- Closes a train of three spur gears on the side of a robot's wrist, above cartons of food: no grease may leak.
- Datum: the upper gear's axis, on the wrist's flat rim.
- Gears: each 45 mm across, at 0, 42 and 84 mm below the datum. Screw heads on their shafts stand 19 mm above the rim.
- Rim: a disc of 80 mm radius that tapers by 19° a side to a foot 116 mm down.
- Openings in the rim: bores of 62 mm at the datum and 54 mm at 84 mm down, and three fixture holes, 13 mm wide, at 71.5 mm up and at ±47 across and 75 down. The fixture holes go through to the outside, so the gasket must keep grease from them.
- Eight M5 threads, 12 deep: on a 69 mm radius at 0, 60, 120 and 180°, at ±54 across and 55 down, and at ±34 across and 100 down.
- A 1 mm gasket, squeezed to 0.8.
- Grease is renewed without opening it.
- It may be knocked by cartons. 400 a year.

The outline follows the rim, a disc drawn out to a blunt foot. In sand-cast A356 that shape costs no more than a box, and a 6 mm top takes knocks.

The cover is 26 mm high, which leaves 20 inside. With the gasket its ceiling lies 20.8 mm above the rim, 1.8 mm over the highest screw head. The hollow follows the gear train and keeps about 3 mm or more from the teeth. The metal left outside it is over 20 mm wide round the top and sides, and gives solid ground for the screws. The seal is narrowest low down: 6.6 mm between the hollow and the lower fixture holes, and about 5 mm at the two lowest screws and at the foot, under the wrist's lower bore.

The screws pass through the full height, with their heads sunk 7 mm. M5 × 30 then reaches about 10 mm into the wrist. The outer edge is rounded at R9, and the sides have draft for the mould.

Two M10 × 1 ports let fresh grease in and old grease out. They also hold the casting while its rim is faced and drilled.

The model, in FreeCAD:

```python
"""Gear cover. z = 0 is its sealing face, 0.8 mm out from the wrist's rim, and z points away from the wrist; the upper gear's axis is at x = y = 0, and down is -y."""

import math
import FreeCAD as App
import Part
from FreeCAD import Vector

CLEAR = {3: 3.4, 4: 4.5, 5: 5.5, 6: 6.6, 8: 9, 10: 11, 12: 13.5, 16: 17.5, 20: 22}


def polar(r, angle, about=(0, 0)):
    return about[0] + r * math.cos(math.radians(angle)), about[1] + r * math.sin(math.radians(angle))


GASKET = 1
CROSS_Z = -84
SLEEVE_END = 66
RIM_Y = SLEEVE_END
COVER_Y = 93
DISC_R, TEAR_ANGLE, TEAR_Z, TEAR_R = 80, 19, -116, 30
COVER_SCREWS_AT = [polar(69, a) for a in (0, 60, 120, 180)] + [(x * s, z) for s in (1, -1) for x, z in ((54, -55), (34, -100))]
TRAIN_ROOM_R = 27
COVER_HIGH, COVER_WALL = COVER_Y - RIM_Y - GASKET, 6
COVER_ROOM = [(58, 16, 24), (34, 52, 24), (-34, 52, 24), (-58, 16, 24), (-TRAIN_ROOM_R + 3, CROSS_Z - TRAIN_ROOM_R + 1, 24), (TRAIN_ROOM_R - 3, CROSS_Z - TRAIN_ROOM_R + 1, 24)]
COVER_FACE = Part.makeBox(168, 204, 9, Vector(-84, -120, -9))
COVER_PORTS = [(0, -62), (0, 30)]


def corner(before, at, after, r, smaller=0):
    """Start, middle and end of the arc that rounds a corner, drawn in by `smaller`."""
    a, b = (before - at).normalize(), (after - at).normalize()
    half = a.getAngle(b) / 2
    inward = (a + b).normalize()
    centre = at + inward * (r / math.sin(half))
    reach = r / math.tan(half)
    scale = (r - smaller) / r
    start = centre + (at + a * reach - centre) * scale
    end = centre + (at + b * reach - centre) * scale
    return start, centre - inward * (r - smaller), end


def outline(points, z, smaller=0):
    """A wire through corners (x, y, corner radius), drawn in by `smaller` all round."""
    at = [Vector(x, y, z) for x, y, _ in points]
    arcs = [corner(at[i - 1], at[i], at[(i + 1) % len(at)], p[2], smaller) for i, p in enumerate(points)]
    edges = []
    for i, (start, middle, end) in enumerate(arcs):
        edges.append(Part.LineSegment(arcs[i - 1][2], start).toShape())
        edges.append(Part.Arc(start, middle, end).toShape())
    return Part.Wire(edges)


def teardrop(z, smaller=0):
    """The outline of the wrist's rim, drawn in by `smaller` all round."""
    r, low = DISC_R - smaller, TEAR_Z + smaller
    x, y = polar(r, -TEAR_ANGLE)
    foot = x - (y - low) * math.tan(math.radians(TEAR_ANGLE))
    right, left, tip = Vector(x, y, z), Vector(-x, y, z), Vector(0, low - 1, z)
    a = corner(left, Vector(-foot, low, z), tip, TEAR_R - smaller)
    b = corner(tip, Vector(foot, low, z), right, TEAR_R - smaller)
    curves = [
        Part.Arc(right, Vector(0, r, z), left),
        Part.LineSegment(left, a[0]),
        Part.Arc(*a),
        Part.LineSegment(a[2], tip),
        Part.LineSegment(tip, b[0]),
        Part.Arc(*b),
        Part.LineSegment(b[2], right),
    ]
    return Part.Wire([c.toShape() for c in curves])


def fillet_top(shape, z, r):
    return shape.makeFillet(r, [e for e in shape.Edges if abs(e.CenterOfMass.z - z) < 0.01])


def gear_cover_casting():
    casting = Part.makeLoft([teardrop(-2), teardrop(COVER_HIGH, 1.5)], True, True)
    return fillet_top(casting, COVER_HIGH, 9)


def gear_cover_core():
    top = COVER_HIGH - COVER_WALL
    draft = (top + 2) * math.tan(math.radians(2))
    core = Part.makeLoft([outline(COVER_ROOM, -2), outline(COVER_ROOM, top, draft)], True, True)
    return fillet_top(core, top, 2)


cover = gear_cover_casting().cut(gear_cover_core()).cut(COVER_FACE)

for x, y in COVER_SCREWS_AT:
    hole = Part.makeCylinder(CLEAR[5] / 2, COVER_HIGH + 1, Vector(x, y, -1))
    head = Part.makeCylinder(10 / 2, 7 + 1, Vector(x, y, COVER_HIGH - 7))
    cover = cover.cut(hole.fuse(head))

for x, y in COVER_PORTS:
    cover = cover.cut(Part.makeCylinder(10 / 2, COVER_WALL + 2, Vector(x, y, COVER_HIGH - COVER_WALL - 1)))

result = cover
Part.show(result)
```
